One bogie of our camera dolly rises and falls on a spring to follow twisted track. I need the lower guide ring for its upright post.

Datum is the underside of the aluminium housing. The housing has a 31.99 mm seat, 9 mm deep, ending at a shoulder with a 27 mm bore; its outside is 46 mm. A stainless journal of 25.92 mm, 12 mm long, runs through the ring. At mid travel it reaches from 0 to 12 mm, and it moves ±3 mm and turns ±6°.

Braking can press the journal sideways with 600 N. Movement is slow but constant, with water about and little chance of regreasing. The ring must stay in its seat without other parts to hold it. We build 40 dollies a year with one ring each.

The ring has to hold itself in aluminium and let a stainless journal slide and turn with little grease. Phosphor bronze suits both the journal and the wet.

The outside is 32.05 mm, an interference of 0.06 mm in the seat. Pressing closes the bore by roughly half of that, so it is turned to 26.00 mm. About 0.05 mm of running clearance should then remain on the journal.

The length is 9 mm, the full depth of the seat. With the journal at its highest, 6 mm still overlaps, and the pressure is 600 / (26 × 6) = 3.8 MPa, low for bronze.

Both ends have 0.3 mm chamfers to start the press fit and the journal. Outside and bore are turned in one grip, so they are concentric, and the ring is then parted off.

CAD program (build123d, mm):

```python
"""Lower post bush."""

from functools import cache
from build123d import *

SPRING_SEAT = (26, 12)
B6002 = (15, 20.4, 32, 9)
BUSH_D = B6002[2] + 0.05  # pressed into a bearing's seat


def half_section(*points):
    """The profile of a round piece from (radius, z) corners; a third number chamfers that corner."""
    outline = []
    for before, point, after in zip(points[-1:] + points[:-1], points, points[1:] + points[:1]):
        here = Vector(*point[:2])
        outline += [here + (Vector(*p[:2]) - here).normalized() * point[2] for p in (before, after)] if len(point) > 2 else [here]
    with BuildSketch(Plane.XZ) as sketch:
        Polygon(*outline, align=None)
    return sketch.sketch


@cache
def round_body(*points):
    with BuildPart() as body:
        revolve(half_section(*points), Axis.Z)
    return body.part


def tube(bore, d, z0, z1, edge=0.3):
    return round_body((bore / 2, z0, edge), (d / 2, z0, edge), (d / 2, z1, edge), (bore / 2, z1, edge))


@cache
def make_lower_post_bush():
    return tube(SPRING_SEAT[0], BUSH_D, 0, B6002[3])


result = make_lower_post_bush()
```
